If a robot's control fails, a sliding steel pin runs into this part and must be brought to rest. It is used once, then replaced by the customer's fitter. There is one at each end of the travel, so 1,200 a year and spares.

- It must take 8.4 kJ within 80 mm of travel. The force may not pass 140 kN, or the casting behind the pin suffers.
- It lies level, against a wall 28 thick with a 9 mm hole on its axis. The pin's flat end, 42 x 42, first touches it 115 from that wall.
- Round the axis there is room of 23 below, 24 above and 28 to each side, also for the part once it is crushed.

It waits for years in a dusty hall and must then work the first time.

A tube that folds up lengthwise gives a nearly even force, needs no upkeep and can't leak. Mild steel S235, normalised, folds without cracking. The cup is turned from bar, so tube and base are one piece.

It is 35 outside and 28 inside, a wall of 3.5. I estimate a mean folding force of 110 kN, so 8.4 kJ takes 76 mm. That is within the 80 allowed, but the cup can't give it: a tube whose wall is a ninth of its diameter is folded solid after about two thirds of its length, here 70 mm. It takes only 7.7 kJ, and then the force leaps past 140 kN.

A thicker tube is no way out. The 140 kN limit holds for the peaks, which I put at a quarter above the mean: 138 kN here, but 150 from a tube with the mean of 120 kN that 8.4 kJ in 70 mm calls for. Nor is a thinner base: to fold by 76 mm the hollow must be 115 deep, which is all the room between wall and pin. A wider tube with a thinner wall folds further, but its folds are wider too, and there is no room to spare for them.

So this cup misses the 8.4 kJ, and I find no cure within the 115. The lead engineer must choose. Either the rail that holds both cups grows by 10 at each end, from 510 to 530, and the pad under it too, so that the walls keep their 28. Then the cup can be 125 long with a hollow 115 deep, and two thirds of that is 77 mm, enough for the 76. Or the casting is shown to bear 150 kN, and the tube gets thicker. I advise the longer rail, as it leaves the force where it is. Until this is settled, the cup must not go into a robot. Mean and peaks are both estimates with next to nothing to spare, so they need a press test before the sizes are fixed. The test must also show that the folds stay within 46 across, as there is only 23 below the axis.

The length is 115, so the pin meets it where it should. The hollow is 105 deep, and the folded metal keeps about 35 mm of it. A 2 mm chamfer outside the mouth weakens the rim, so that the first fold starts there. The base is 10 thick and tapped M8, so one screw through the wall holds the cup and frees it again.

The part in FreeCAD (millimetres):

```python
"""Crush cup, drawn upright: its base, which lies against the wall, is at z = 0, and its mouth, which meets the pin, at z = 115."""

import FreeCAD as App
import Part
from FreeCAD import Vector

CRUSH_CUP = dict(outer=35, bore=28, length=115, base=10, screw=8)


def revolved(profile):
    """A solid of revolution about Z from (diameter, z)."""
    points = [Vector(diameter / 2, 0, z) for diameter, z in profile]
    face = Part.Face(Part.makePolygon(points + points[:1]))
    return face.revolve(Vector(0, 0, 0), Vector(0, 0, 1), 360)


outer, bore, length, base = (CRUSH_CUP[k] for k in ("outer", "bore", "length", "base"))

cup = revolved([
    (0, 0),
    (outer - 2 * 1, 0), (outer, 1),
    (outer, length - 2), (outer - 2 * 2, length),  # the chamfer starts the first fold
    (bore, length),
    (bore, base),
    (0, base),
])
cup = cup.cut(Part.makeCylinder(CRUSH_CUP["screw"] / 2, base + 2, Vector(0, 0, -1)))

result = cup
Part.show(result)
```
